Intermediate gear in the elbow drive of a robot arm.

- Meshes with a motor pinion of 18 teeth and a driven gear of 84, both steel, module 0.8, 20 degrees. Their axes are 71.2 mm apart, and the idler's axis lies on the line between them, 48.8 mm from the driven gear's.
- Turns on a fixed, hardened 6 mm pin.
- Datum: the housing's inner wall. The cover's inner face is 10.5 mm away. The driven gear's teeth lie 4 to 8 mm from the datum.
- Pinion torque 0.14 N m, at peaks 0.21. The idler turns at about 700 rpm, either way, in short moves.
- Closed housing, greased once at assembly.
- 150 a year.

The centres fix the gear: 48.8 mm from an 84-tooth wheel of module 0.8 gives 38 teeth, and the same wheel then meets the pinion.

The teeth push with 0.21 N m / 7.2 mm = 29 N at the peak, and both meshes load the pin in the same direction, 58 N. On a 6 mm pin and 10 mm of length that is 1 MPa at 0.22 m/s. Phosphor bronze runs on hardened steel at this load by itself, so no bush or ball bearing is needed.

The teeth are 4 mm wide, in line with the driven gear's, and thinned by 0.1 mm for backlash. A 12 mm hub extends to both sides and makes the gear 10.1 mm long. It gives the bore its length and sets the gear between wall and cover with 0.2 mm at each end. The bore is 6.05 mm, reamed, with a lead-in. The blank is turned and the teeth are hobbed.

The part in build123d (millimetres):

```python
"""Elbow idler. z runs along its axis, from the cover toward the housing's inner wall: the cover's inner face is at z = -24, and the wall, the brief's datum, at z = -13.5."""

import math
from functools import cache
from build123d import *

X, Y, Z = Vector(1, 0, 0), Vector(0, 1, 0), Vector(0, 0, 1)
CUT, HERE = Mode.SUBTRACT, Location()
LEAD_IN = 0.5  # chamfer at the bore's mouth, on the cover's side
ELBOW_HALF = 30
ELBOW_COVER_T = 6
ELBOW_Y = ELBOW_HALF - ELBOW_COVER_T
ELBOW_MODULE, ELBOW_TEETH, ELBOW_GEAR_Y = 0.8, (18, 38, 84), (-21.5, -17.5)  # pinion, idler and gear
IDLER_PIN = (6, 18)
ELBOW_MOTOR_Y = -10.5
ELBOW_WEB = 3
BACKLASH = 0.1
AXES = {"X": X, "Y": Y, "Z": Z}
BASE = (Align.CENTER, Align.CENTER, Align.MIN)


def across(axis, at):
    """The sketch plane square to an axis; its coordinates are the other two, in the order x, y, z."""
    return {"X": Plane.YZ.offset(at), "Y": Plane.XZ.offset(-at), "Z": Plane.XY.offset(at)}[axis]


def facing(way, origin, x_dir=None):
    """A place whose z points that way."""
    return Plane(origin, x_dir or (Y if abs(Vector(way).X) > 0.9 else X - Vector(way) * Vector(way).X), way).location


def slab(face, axis, span, mode=Mode.ADD):
    """Extrudes an outline along an axis, from one coordinate to another."""
    extrude(across(axis, min(span)) * face, abs(span[1] - span[0]), dir=AXES[axis], mode=mode)


def rod(d, axis, span, *centres, mode=Mode.ADD):
    """Cylinders along an axis, between two coordinates."""
    with Locations(*[facing(AXES[axis], across(axis, min(span)).from_local_coords(c)) for c in centres or [(0, 0)]]):
        Cylinder(d / 2, abs(span[1] - span[0]), align=BASE, mode=mode)


def lathe(*corners, at=HERE, mode=Mode.ADD):
    """Revolves a half section about z: corners (diameter, z) or, chamfered, (diameter, z, chamfer)."""
    points = []
    for before, here, after in zip(corners[-1:] + corners[:-1], corners, corners[1:] + corners[:1]):
        p = Vector(here[0] / 2, here[1])
        points += [p + (Vector(q[0] / 2, q[1]) - p).normalized() * here[2] for q in (before, after)] if len(here) > 2 else [p]
    add(at * Solid.revolve(Plane.XZ * Face(Wire.make_polygon(points)), 360, Axis.Z), mode=mode)


def seat(d, depth, place):
    """A bore with a lead-in, down from a place on a face."""
    lathe((0, 0), (d + 2 * LEAD_IN, 0), (d, -LEAD_IN), (d, -depth), (0, -depth), at=place, mode=CUT)


@cache
def teeth(module, count):
    """An involute wheel of 20 degrees with a tooth on +x."""
    pitch = module * count / 2
    base, root, tip = pitch * math.cos(math.radians(20)), pitch - 1.25 * module, pitch + module
    involute = lambda r: math.tan(math.acos(base / r)) - math.acos(base / r)
    half = lambda r: (math.pi * module / 2 - BACKLASH) / (2 * pitch) + involute(pitch) - involute(max(r, base))
    on = lambda r, a: Vector(r * math.cos(a), r * math.sin(a))
    low, edges = max(base, root), []
    for k in range(count):
        a = math.tau * k / count
        for side in (-1, 1):
            edges.append(Edge.make_three_point_arc(*[on(r, a + side * half(r)) for r in (low, (low + tip) / 2, tip)]))
            if low > root:
                edges.append(Edge.make_line(on(root, a + side * half(root)), on(low, a + side * half(low))))
        edges.append(Edge.make_three_point_arc(*[on(tip, a + s * half(tip)) for s in (-1, 0, 1)]))
        edges.append(Edge.make_three_point_arc(on(root, a + half(root)), on(root, a + math.pi / count), on(root, a + math.tau / count - half(root))))
    face = Face(Wire(edges))
    return face if face.normal_at().Z > 0 else -face


ends = (0.2 - ELBOW_Y, ELBOW_MOTOR_Y - ELBOW_WEB - 0.2)
with BuildPart() as idler:
    slab(teeth(ELBOW_MODULE, ELBOW_TEETH[1]), "Z", ELBOW_GEAR_Y)
    rod(12, "Z", ends)
    seat(IDLER_PIN[0] + 0.05, ends[1] - ends[0], facing(-Z, (0, 0, ends[0])))

result = idler.part
```
